The last motor of a robot's wrist and its reducer meet on this part, which also closes the wrist body. Positions, in mm, are from their common axis.

- Body behind: front 82 × 88 with a 0.5 mm paper gasket on it, four M5 threads at (±33.5, ±36), 4 mm pins at (12, ±38.5).
- Motor behind: 50 pilot, 3 long, four M4 screws on a 70 circle at 45°.
- Reducer in front: 50 pilot, 3 long, eight M4 screws on a 71 circle from 22.5°, one 4 mm pin at (−35.5, 0).
- Grease must get in and out between motor and reducer, and stay out of both joints.
- Two air fittings with blind M5 stems, 4 long, one on each 82 mm edge, at −22.
- A mark on the front's edge at (41, 0), by which the wrist's last two axes are set to zero.
- Peak torque 34 N m about the axis. The wrist's bend axis tips the part toward its 82 mm edges with up to 60 N m.
- Spatter, oil mist. 1,500 a year.

Motor and reducer share one axis, so one 50 mm bore right through takes both pilots, and only their play in it can put them out of line. What is left is a block with holes on four sides, which is milled from 6061-T6 plate without a pattern or draft.

The block is 82 × 88 mm, like the body behind it. Its 16 mm thickness comes from the edges: an M6 grease port in the middle of each 82 mm edge leaves 5 mm of metal either side. A 5 mm hole runs on from each port into the bore, so grease goes in at one and out at the other. An O-ring groove on each face, 56 mm in mean diameter, keeps it there.

The reducer's threads are 11 mm deep and the motor's 8, set at different angles so that they miss each other. Four sunk M5 screws hold the block to the body. Peak torque asks 34 / (4 × 0.049) = 173 N of each. Tipping over an 82 mm edge asks more, 60 / (2 × 0.080) = 375 N of each of the two far screws, which is still little beside the several kN that an M5 is tightened to.

The part in FreeCAD (millimetres):

```python
"""Wrist adapter. x runs forward along the common axis, with the back face at x = 32; the brief's places are (y, z)."""

import math

import FreeCAD as App
import Part
from FreeCAD import Vector

LEAD_IN = 0.5
DOWEL_SLIP = 0.03  # on a dowel's hole in the piece that comes off
SMALL_DOWEL = (4, 6)
MARK_WIDTH, MARK_DEPTH = 1, 0.6  # witness marks, which are in line when their axis is at zero
DRILL_POINT = 140
PITCH = {2.5: 0.45, 3: 0.5, 4: 0.7, 5: 0.8, 6: 1, 8: 1.25, 10: 1.5}
CLEARANCE = {2.5: 2.7, 3: 3.4, 4: 4.5, 5: 5.5, 6: 6.6, 8: 9, 10: 11}
GLAND_WIDTH = 3
GLAND_DEPTH = 1.55
O_RINGS = {"Wrist": 56}  # mean diameters
SMALL_PILOT, SMALL_CIRCLE = 50, 70
WRIST_FRONT = 32
WRIST_HALF = 44
WRIST_SIDE = 41
ADAPTER_T = 16
TWIST_CIRCLE = 71


def polar(radius, angle):
    return radius * math.cos(math.radians(angle)), radius * math.sin(math.radians(angle))


def bolt_circle(d, count, first=0):
    return [polar(d / 2, first + 360 * k / count) for k in range(count)]


def spot(side, level, at=(0, 0)):
    return Vector(*{"X": (level, *at), "Y": (at[0], level, at[1]), "Z": (*at, level)}[side[1]])


def outward(side):
    return spot(side, int(side[0] + "1"))


def bore(side, level, at, d, depth):
    return Part.makeCylinder(d / 2, depth, spot(side, level, at), outward(side) * -1)


def gland(side, level, at, d):
    """An O-ring's groove, by its mean diameter."""
    outer = bore(side, level, at, d + GLAND_WIDTH, GLAND_DEPTH)
    return outer.cut(bore(side, level, at, d - GLAND_WIDTH, GLAND_DEPTH))


def drilled(side, level, at, d, depth):
    inward = outward(side) * -1
    point = d / 2 / math.tan(math.radians(DRILL_POINT / 2))
    tip = Part.makeCone(d / 2, 0, point, spot(side, level, at) + inward * depth, inward)
    return bore(side, level, at, d, depth).fuse(tip)


def reamed(side, level, at, d, depth):
    pilot = drilled(side, level, at, round(d) - 0.2, depth + 1)
    return bore(side, level, at, d, depth).fuse(pilot)


def tapped(side, level, at, d, depth, pilot_depth=None):
    pitch = PITCH[d]
    pilot = drilled(side, level, at, round(d - pitch + 0.01, 1), pilot_depth or depth + 2 * pitch)
    return bore(side, level, at, d, depth).fuse(pilot)


def mark(x, y0, y1):
    """A witness line on the front face, with a round inner end."""
    r = MARK_WIDTH / 2
    a, b, c, d = Vector(x, y1, -r), Vector(x, y0, -r), Vector(x, y0, r), Vector(x, y1, r)
    wire = Part.Wire([
        Part.LineSegment(a, b).toShape(),
        Part.Arc(b, Vector(x, y0 - r, 0), c).toShape(),
        Part.LineSegment(c, d).toShape(),
        Part.LineSegment(d, a).toShape(),
    ])
    return Part.Face(wire).extrude(Vector(-MARK_DEPTH, 0, 0))


ADAPTER_SCREWS = [(y, z) for y in (-33.5, 33.5) for z in (-36, 36)]
ADAPTER_DOWELS, ADAPTER_EDGES = [(12, 38.5), (12, -38.5)], [("+Z", WRIST_HALF), ("-Z", -WRIST_HALF)]
TWIST_PORTS, TOOL_AIR_SEATS = ([(*edge, (WRIST_FRONT + ADAPTER_T / 2, y)) for edge in ADAPTER_EDGES] for y in (0, -22))  # grease in and out, and the two air outlets
TWIST_X = WRIST_FRONT + ADAPTER_T
TWIST_SCREWS, TWIST_DOWEL = bolt_circle(TWIST_CIRCLE, 8, 22.5), polar(TWIST_CIRCLE / 2, 180)
ADAPTER_SUNK = 6

# the pilot bore and its lead-in, turned so that the seam stays clear of the grease ports
pilot_bore = bore("-X", WRIST_FRONT, (0, 0), SMALL_PILOT, ADAPTER_T + 0.5)
lead_in = Part.makeCone(SMALL_PILOT / 2 + LEAD_IN, SMALL_PILOT / 2, LEAD_IN, Vector(WRIST_FRONT, 0, 0), Vector(1, 0, 0))
pilot_bore = pilot_bore.fuse(lead_in)
pilot_bore.rotate(Vector(0, 0, 0), Vector(1, 0, 0), 90)

ADAPTER_CUTS = [  # the seats of motor and reducer
    pilot_bore,
    *(drilled("-X", WRIST_FRONT, at, CLEARANCE[5], ADAPTER_T + 0.5) for at in ADAPTER_SCREWS),
    *(tapped("-X", WRIST_FRONT, at, 4, 8) for at in bolt_circle(SMALL_CIRCLE, 4, 45)),
    *(reamed("-X", WRIST_FRONT, at, 4 + DOWEL_SLIP, 4.5) for at in ADAPTER_DOWELS),
    *(bore("+X", TWIST_X, at, 10, ADAPTER_SUNK) for at in ADAPTER_SCREWS),
    gland("+X", TWIST_X, (0, 0), O_RINGS["Wrist"]),
    gland("-X", WRIST_FRONT, (0, 0), O_RINGS["Wrist"]),  # the motor lies metal to metal, and earths the wrist
    reamed("+X", TWIST_X, TWIST_DOWEL, *SMALL_DOWEL),
    mark(TWIST_X, WRIST_SIDE - 4, WRIST_SIDE + 1),
    *(tapped("+X", TWIST_X, at, 4, 11) for at in TWIST_SCREWS),
    *(tapped(side, z, at, 5, 6) for side, z, at in TOOL_AIR_SEATS),
    *(tapped(side, z, at, 6, 9, 21) for side, z, at in TWIST_PORTS),
]

adapter = Part.makeBox(ADAPTER_T, 2 * WRIST_SIDE, 2 * WRIST_HALF, Vector(WRIST_FRONT, -WRIST_SIDE, -WRIST_HALF))
adapter = adapter.makeFillet(6, [e for e in adapter.Edges if e.BoundBox.XLength > ADAPTER_T / 2])
for tool in ADAPTER_CUTS:
    adapter = adapter.cut(tool)

result = adapter
Part.show(result)
```
